- Carries the winding of a 24 V relay coil that stands upright. All sizes are from the coil's centre.
- Winding: 7,100 turns of 0.056 mm enamelled wire, at most 9.6 mm across.
- A 3.5 mm steel core runs through it. Two yokes, 7 mm wide, are staked to the core's ends and clamp the bobbin between faces 16.7 mm apart.
- Two coil pins, 0.5 x 0.9 mm, are pressed in from below, 4.38 mm behind the axis and 4 mm either side of it. For winding, their tags are folded flat over the lower end and must not catch the wire.
- It stands on the base, with two feet 9.56 mm below the centre and the rest 9.1 mm below. The pockets for the feet run from the back to 2.6 mm behind the axis, and outwards from 2.6 mm either side of it.
- The armature swings to within 5.4 mm in front of the axis. The cover's sides are 5.3 mm away at the top and 5.6 at the foot. From 2.6 mm in front of the axis, the walls of the base and the drive housing are nearer: 4.27 mm either side at the foot and 4.37 at the top.
- The coil stays energised for whole shifts at up to 70 °C ambient.
- Needed: 1,000,000 a year.

Wire this fine needs a smooth, stiff former that stays sound when warm, so the bobbin is moulded in PBT-GF30 V0. Two mould halves form the outside and the bore, and two slides the winding room.

The tube is 5.3 mm across, with a wall of 0.8 to 0.9 mm round the core. With 14.9 mm between the flanges and the winding at 9.6 mm, the room is 2.15 x 14.9 = 32 mm². That gives each turn 0.0045 mm², which the enamelled wire fills.

The flanges are about 0.9 mm thick under the yokes. Cheeks stand on both sides of each yoke with 0.05 mm of play, so the yokes cannot turn.

Two feet reach down to the base and hold the pins in holes 0.02 mm undersize. Above the feet, the flange's corners are sunk by about 1 mm, so the folded tags lie below the wire's path.

The part in FreeCAD (millimetres):

```python
"""Bobbin."""

import math

import FreeCAD as App
import Part
from FreeCAD import Vector

draft = 0.5
grip = 0.02
play = 0.05
length = 40
width = 13.3
pin_gaps = (13.97, 5.08, 11.43, 5.08)
pin_x = (length - sum(pin_gaps)) / 2
pin_t = 0.5
pin_w = 0.9
ledge_y = 3.3
foot_x = 4
foot_z = 2.6
coil_x = 6.6
pivot_y = 12.4
winding_half = 7.5
tube_d = 5.3
flange_t = 0.85
flange_x, flange_half, flange_corner = (1.15, 1.8, 8.8, 11.6), (5.45, 5.2, 4.2), (2.8, 1.8)
tag_z = 4
tag_step = (2.9, 3.9, 3.4)  # x, y, z: the flange's corners are sunk, so that the tags lie flat outside the wire's way
core_d = 3.5
yoke_t = 1.21
yoke_half = 3.5
core_half = winding_half + flange_t
seat_y = pivot_y - core_half - yoke_t
up = Vector(0, 1, 0)


def across(half):
    return -half, half


def span(z, xs, ys):
    """A rectangle between two x and two y."""
    (x0, x1), (y0, y1) = sorted(xs), sorted(ys)
    corners = [(x0, y0), (x1, y0), (x1, y1), (x0, y1), (x0, y0)]
    return Part.makePolygon([Vector(x, y, z) for x, y in corners])


def block(xs, ys, zs):
    """A box between two x, two y and two z."""
    (x0, x1), (y0, y1), (z0, z1) = sorted(xs), sorted(ys), sorted(zs)
    return Part.makeBox(x1 - x0, y1 - y0, z1 - z0, Vector(x0, y0, z0))


def both_ways(points):
    """An outline that is symmetric about its first axis, from its lower half."""
    return [*points, *((u, -v) for u, v in reversed(points))]


def plate(y, thickness, outline):
    """A plate parallel to the circuit board, from y upwards."""
    points = [Vector(u, y, v) for u, v in outline]
    return Part.Face(Part.makePolygon(points + points[:1])).extrude(up * thickness)


def flare(depth):
    """How far a drafted wall leans out over a depth."""
    return depth * math.tan(math.radians(draft))


def flared(z, xs, ys):
    """A rectangular room that widens from z outwards."""
    depth = length / 2 - z
    grow = flare(depth)
    inner = span(z, xs, ys)
    outer = span(
        z + depth,
        (xs[0] - grow, xs[1] + grow),
        (ys[0] - grow, ys[1] + grow),
    )
    return Part.makeLoft([inner, outer], True, False)


def winding_room():
    """The room between the bobbin's flanges, and in the sunk corners."""
    x, y, z = tag_step
    room = flared(z, (-length / 2, x - coil_x), (y - pivot_y, 0)).fuse(
        flared(0, across(length / 2), across(winding_half - play))
    )
    return room.fuse(room.mirror(Vector(0, 0, 0), Vector(0, 0, 1)))


def make_bobbin():
    foot, back, cheek, front = (x - coil_x for x in flange_x)
    (lower, upper, inner), (big, small) = flange_half, flange_corner
    nose = [(cheek, -inner), (front - small, -inner), (front, small - inner)]
    outside = pivot_y - ledge_y
    thickness = outside - winding_half + 2 * play
    bobbin = plate(-outside, thickness, both_ways([(foot, -lower), (cheek, -lower), *nose]))
    bobbin = bobbin.fuse(
        plate(
            winding_half - 2 * play,
            thickness,
            both_ways([(back, big - upper), (back + big, -upper), (cheek, -upper), *nose]),
        )
    )
    for way in (-1, 1):  # feet for the coil pins
        bobbin = bobbin.fuse(
            block(
                (foot, foot_x - coil_x - play),
                (seat_y - pivot_y, seat_y - pivot_y + yoke_t),
                (way * (foot_z + play), way * lower),
            )
        )
    bobbin = bobbin.removeSplitter().cut(winding_room())
    bobbin = bobbin.fuse(Part.makeCylinder(tube_d / 2, 2 * core_half, Vector(0, -core_half, 0), up))
    for way in (-1, 1):  # the staked yokes clamp the bobbin, and lie between its cheeks
        ys = (way * core_half, way * (core_half + 2 * yoke_t))
        for xs, half in (((-yoke_half - play, length), yoke_half + play), ((cheek, length), width)):
            bobbin = bobbin.cut(block(xs, ys, across(half)))
    core_r = (core_d + grip) / 2
    mouth_r = core_r + flare(core_half)
    bobbin = bobbin.cut(Part.makeCone(mouth_r, core_r, core_half, Vector(0, -core_half, 0), up))
    bobbin = bobbin.cut(Part.makeCone(core_r, mouth_r, core_half, Vector(0, 0, 0), up))
    pin_half_t, pin_half_w = (pin_t - grip) / 2, (pin_w - grip) / 2
    for z in across(tag_z):
        bobbin = bobbin.cut(
            block(
                (pin_x - coil_x - pin_half_t, pin_x - coil_x + pin_half_t),
                (-pivot_y, 0),
                (z - pin_half_w, z + pin_half_w),
            )
        )
    return bobbin.removeSplitter()


result = make_bobbin()
Part.show(result)
```
